- Joins a dispensing disc to its shaft. Datum: the shaft's collar, on which this part stands; z runs up the axis.
- Shaft: 11.97 mm, with a flat 5 mm from the axis between z = 1 and 15, where it ends.
- Disc: a 64.2 mm pocket, open at z = 4, with its roof at z = 16. Four M5 screws come down through the roof on a 50 mm circle.
- Below: a fixed plate with its top at z = 2 and a 36 mm hole round the shaft. Four M5 button heads stand on it to z = 4.75, also on a 50 mm circle. They get their last turn after this part is fitted.
- Torque up to 3 N m at 13 rpm; indoors.
- Quantity: 400 a year.

The disc needs a broad seat, but the screw heads below it are in the way. So the hub is a 64 mm flange, 8 mm thick, on a 26 mm boss 8 mm high. The boss passes through the 36 mm hole with 5 mm to spare all round and lifts the flange 3.25 mm clear of the heads.

The four M5 threads share the 50 mm circle of the screws beneath. Turn the hub until they line up, and a key reaches those screws through the threaded holes. At 3 N m each disc screw carries 3 / 0.025 / 4 = 30 N.

An M4 set screw in the boss bears on the shaft's flat, and the 12 mm bore has 0.03 mm of play on the shaft, so the hub comes off for repair. It sits at z = 4, where a key passes between the heads.

The part is round, so it is turned from 6061 bar; the threads are drilled and tapped in a jig.

The model, in FreeCAD:

```python
"""Hub."""

import FreeCAD as App
import Part
from FreeCAD import Vector

HUB_SCREW_R = 25
HUB_SCREW_TURN = 67
SHAFT_D = 12
LEAD_IN = 0.5
HUB_D, HUB_T, HUB_BOSS_D, HUB_BOSS = 64, 8, 26, 8


def around(r, count, first=0):
    return [App.Rotation(Vector(0, 0, 1), first + k * 360 / count).multVec(Vector(r, 0, 0)) for k in range(count)]


def up(z):
    return Vector(0, 0, z)


HUB_HOLES = around(HUB_SCREW_R, 4, HUB_SCREW_TURN)
HUB_SET = (up(HUB_BOSS / 2), Vector(1, 0, 0))  # the axis of this part's set screw


def break_edges(part, *circles):
    """Lead-in chamfers on the round edges (radius, z)."""
    edges = [e for e in part.Edges if isinstance(e.Curve, Part.Circle)]
    return part.makeChamfer(LEAD_IN, [e for e in edges if any(abs(e.Curve.Radius - r) < 0.1 and abs(e.Curve.Center.z - z) < 0.01 for r, z in circles)])


top = HUB_BOSS + HUB_T
hub = Part.makeCylinder(HUB_BOSS_D / 2, HUB_BOSS)
hub = hub.fuse(Part.makeCylinder(HUB_D / 2, HUB_T, up(HUB_BOSS))).removeSplitter()
hub = hub.cut(Part.makeCylinder(SHAFT_D / 2, top))
hub = break_edges(hub, (HUB_BOSS_D / 2, 0), (SHAFT_D / 2, 0), (SHAFT_D / 2, top), (HUB_D / 2, HUB_BOSS), (HUB_D / 2, top))
for p in HUB_HOLES:
    hub = hub.cut(Part.makeCylinder(5 / 2, top, p))  # tapped
hub = hub.cut(Part.makeCylinder(4 / 2, HUB_BOSS_D, *HUB_SET))  # tapped

result = hub
Part.show(result)
```
